On a helicopter's tail rotor, a sliding spider changes the pitch of both blades. This part joins one of its arms to the arm of a blade grip.

- Two parallel pivots, 24 mm apart.
- At each pivot it turns on a bronze bush, 5 mm across and 4.2 mm long, with an 8 mm flange that keeps it on.
- At every correction of heading it turns on its bushes: by up to 23 degrees at the grip, and by a few at the spider.
- With the servo stalled, each link is pushed or pulled with 124 N.
- The whole assembly spins at 7110 rpm, so every gram counts, and the two links of a rotor must weigh the same.

The yearly need is 80.

Low mass and little play matter more here than strength. I mill a flat link from 4 mm plate of 7075. On the 4.2 mm bush that leaves 0.2 mm of side play, so the pivot screw clamps the bush and not the link.

Both eyes are reamed to 5.05 mm for free running on the 5 mm bush. They are 8.4 mm across, just enough to cover the 8 mm flange. The two walls beside a bore have (8.4 − 5.05) × 4 = 13.4 mm², so 124 N gives 9 MPa. The waist between the eyes can therefore shrink to 5.5 mm, which is 22 mm² and 6 MPa. It runs into the eyes with 2.5 mm radii.

The link is the same at both ends and on both faces, so it can't be fitted wrongly. Milling both links to one outline keeps their masses alike.

The part in build123d (millimetres):

```python
"""Tail link."""

import math
from build123d import *

BUSH_D = 5
LEVER_T = 4
TAIL_LINK = 24
DOWN = (Align.CENTER, Align.CENTER, Align.MAX)


def hole(d, depth):
    Cylinder(d / 2, depth, align=DOWN, mode=Mode.SUBTRACT)


ends = [(0, 0, 4.2, BUSH_D + 0.05), (TAIL_LINK, 0, 4.2, BUSH_D + 0.05)]
waist = 5.5

with BuildPart() as piece:
    with BuildSketch(Plane.XY.offset(-LEVER_T / 2)) as plan:
        for x, y, radius, _ in ends:
            with Locations((x, y)):
                Circle(radius)
            if x or y:
                with Locations((x / 2, y / 2)):
                    Rectangle(math.hypot(x, y), waist, rotation=math.degrees(math.atan2(y, x)))
        fillet([v for v in plan.vertices() if any(e.geom_type == GeomType.LINE for e in plan.edges() if e.distance_to(v) < 1e-6)], 2.5)
    extrude(amount=LEVER_T)
    for x, y, _, bore in ends:
        with Locations((x, y, LEVER_T / 2)):
            hole(bore, LEVER_T)

result = piece.part
```
